Please design the upright side of a tracked beach cleaner's chassis, 120 a year, one shape for both sides. Positions are (y forward, z up) in mm from the sand under the sprocket axis.

- Reducer: 110 spigot at (0, 375). Six M10 screws on a 130 circle, one at the top; two M8 on the same circle, fore and aft.
- Track frame: M12 bolts at y 255, z 260, 302 and 344, carrying 3.7 kN together.
- Floor: underside z 157, y 168 to 700. Bulkheads at y 163 and -93, up to z 556.
- Cover brackets: (485, 532) and (-281, 583).
- Reaming bar for 25 mm holes passes at (-130, 320) and (-130, 430); a 12 mm drill at (-250, 567).
- 12 mm pin at (-300, 435); M6 screws at (-225, 490 ± 14.3).

Stay below the cover: (700, 385), (627, 458), (470, 563), (360, 630), (-257, 648), (-325, 555), (-425, 417). Salt and wet sand throughout.

Everything the wall holds lies in one plane or butts against it, so it stays a flat plate: laser-cut S355, 5 mm, with no folds. A flat part also serves left and right. It is powder-coated once the chassis is welded.

The 3.7 kN from the track frame gives 3,700 / (3 × 12 × 5) = 21 MPa of bearing pressure at the M12 bolts. The reducer's hole is 110.3, so the spigot locates it and the screws have clearance.

The front edge slopes down under the cover. At the rear, the top rises to z 598 to back the cover's bracket and to surround the drill's way. The reaming bar gets 32 mm holes and the drill a 20 mm one: they guide nothing, and only let the tools reach plates further in. The lower rear corner is cut away, from (-160, 270) up to (-340, 400).

The model, in build123d:

```python
"""Side wall."""

import math
from build123d import *

SIDES = (1, -1)  # above, below
CLEAR = {4: 4.5, 5: 5.5, 6: 6.6, 8: 9, 10: 11, 12: 13.5}  # clearance holes
AXLE_Z = 375
TORQUE_BOLTS = [(255, z) for z in (260, 302, 344)]
PLATE_T = 5
BELLY_Z = 157
FRONT_Y = 700
WALL_OUTLINE = [(FRONT_Y, BELLY_Z), (FRONT_Y, 360, 20), (619, 452, 60), (440, 572, 60), (-165, 572, 20), (-190, 598, 20), (-283, 598, 15), (-340, 520, 20), (-340, 400, 30), (-160, 270, 40), (-160, BELLY_Z, 10)]
PLUG_AT, PLUG_HOLES = (-225, 490), 28.6  # y, z inside the right wall, where a hand reaches it from behind
PLUG_SCREWS = [(PLUG_AT[0], PLUG_AT[1] + side * PLUG_HOLES / 2) for side in SIDES]
SPARE_PIN = (-300, 435)
HOUSING_PCD = 130
REDUCER_SPIGOT = 110
PIVOT_Y = -130
LOWER_Z = 320
UPPER_Z = 430
CHASSIS_PIVOTS = [(PIVOT_Y, LOWER_Z), (PIVOT_Y, UPPER_Z)]
TOWER_AT = (-250, 567)
LINE_BAR_WAY, DRILL_WAY = 32, 20  # holes that let the reaming bar and the long drill through to plates further in


def rounded(points, plane=Plane.XY):
    """A face through corners (u, v) or (u, v, radius)."""
    edges, ends, count = [], [], len(points)
    spots = [Vector(p[0], p[1]) for p in points]
    for k, p in enumerate(points):
        a, b, r = (spots[k - 1] - spots[k]).normalized(), (spots[(k + 1) % count] - spots[k]).normalized(), p[2] if len(p) > 2 else 0
        half = math.radians(a.get_angle(b)) / 2
        ends.append((spots[k] + a * (r / math.tan(half)), spots[k] + b * (r / math.tan(half))))
        if r:
            edges.append(Edge.make_three_point_arc(ends[-1][0], spots[k] + (a + b).normalized() * (r / math.sin(half) - r), ends[-1][1]))
    assert all((ends[k][0] - ends[k - 1][1]).dot(spots[k] - spots[k - 1]) > -1e-4 for k in range(count)), points
    edges += [Edge.make_line(ends[k - 1][1], ends[k][0]) for k in range(count) if (ends[k - 1][1] - ends[k][0]).length > 1e-5]
    face = Face(Wire(edges))
    return plane * (face if face.normal_at().Z > 0 else -face)


def circle_of(pcd, count, start=0, at=(0, 0)):
    return [(at[0] + pcd / 2 * math.cos(a), at[1] + pcd / 2 * math.sin(a)) for a in (math.radians(start + 360 * k / count) for k in range(count))]


def discs(d, spots=((0, 0),), plane=Plane.XY):
    return [plane * Face(Wire.make_circle(d / 2, Plane((*spot, 0)))) for spot in spots]


def pierce(faces, depth=1500):
    """Cuts the faces through the piece in hand, so far each way."""
    faces = faces if isinstance(faces, list) else [faces]
    extrude([face.translate(face.normal_at() * -depth) for face in faces], amount=2 * depth, mode=Mode.SUBTRACT)


def across(x):
    """The side view (y, z) at x, looking along x."""
    return Plane.YZ.offset(x)


with BuildPart() as wall:
    extrude(rounded(WALL_OUTLINE, across(0)), amount=PLATE_T)
    pierce(discs(REDUCER_SPIGOT + 0.3, [(0, AXLE_Z)], across(0)))
    pierce(discs(CLEAR[10], circle_of(HOUSING_PCD, 6, 90, (0, AXLE_Z)), across(0)) + discs(CLEAR[8], circle_of(HOUSING_PCD, 2, 0, (0, AXLE_Z)), across(0)))
    pierce(discs(CLEAR[12], TORQUE_BOLTS, across(0)) + discs(12.5, [SPARE_PIN], across(0)) + discs(CLEAR[6], PLUG_SCREWS, across(0)))
    pierce(discs(LINE_BAR_WAY, CHASSIS_PIVOTS, across(0)) + discs(DRILL_WAY, [TOWER_AT], across(0)))

result = wall.part
```
